A power supply hides its 4 mm sockets at the bottom of recesses 25 mm deep and 9.6 mm wide, so the plug on a gel tank's lead needs a long nose that conducts and does not buckle when pushed in with 7 N. Behind the plug's seat, which has an M4 stud 6 mm long, this core joins the plug to a stranded 0.75 mm² conductor; a soft sleeve of 9 mm outside diameter is moulded over it and must stay put, and the hand's grip surrounds the sleeve from 38.5 to 64.5 mm behind the seat. Two go into each tank, 8,000 in a year.

The soft sleeve alone would bend in the recess, so its core is a solid brass bar, 6 mm in diameter, which leaves 1.5 mm of insulation round it in the recess. It is turned from free-cutting bar in two chuckings.

Its length is 58 mm. That carries it 19.5 mm into the grip, so a sideways push on the hand goes into metal and not into the sleeve. The front is drilled 3.3 mm and tapped M4 for 8 mm, 2 mm more than the stud, so the plug pulls up on its seat. Two grooves, 2 mm wide and 0.3 deep, key the sleeve. The tail has a solder cup 1.5 mm across and 4 deep for the conductor.

CAD program (build123d, mm):

```python
"""Plug stem."""

from math import radians, tan
from build123d import *

STUD_D = 4
SOCKET_D = 6
STEM_L, STEM_THREAD, STEM_DRILL = 58, 8, (3.3, 11)
KEY_D, KEY_W, KEY_FROM_MOUTH, KEY_FROM_TAIL, CUP_D, CUP_L = 5.4, 2, 13, 6, 1.5, 4
UP = (Align.CENTER, Align.CENTER, Align.MIN)


def drilled(d, depth):
    """The room that a twist drill leaves, down from z = 0."""
    with BuildPart() as hole:
        with BuildSketch(Plane.XZ):
            Polygon((0, 0), (0, -depth - d / 2 * tan(radians(31))), (d / 2, -depth), (d / 2, 0), align=None)
        revolve(axis=Axis.Z)
    return hole.part


def keyed_bar(length, drill=None):
    """The outside of the stem, with two grooves that key it in its sleeve; with a drill, its mouth and solder cup too."""
    with BuildPart() as bar:
        with BuildSketch(Plane.XZ):
            Rectangle(SOCKET_D / 2, length, align=Align.MIN)
            with Locations((KEY_D / 2, KEY_FROM_MOUTH), (KEY_D / 2, length - KEY_FROM_TAIL)):
                Rectangle(1, KEY_W, align=Align.MIN, mode=Mode.SUBTRACT)
        revolve(axis=Axis.Z)
        if drill:
            add(drilled(*drill), rotation=(180, 0, 0), mode=Mode.SUBTRACT)
            with Locations((0, 0, length)):
                add(drilled(CUP_D, CUP_L), mode=Mode.SUBTRACT)
    return bar.part


with BuildPart() as stem:
    add(keyed_bar(STEM_L, STEM_DRILL))
    Cylinder(STUD_D / 2, STEM_THREAD, align=UP, mode=Mode.SUBTRACT)

result = stem.part
```
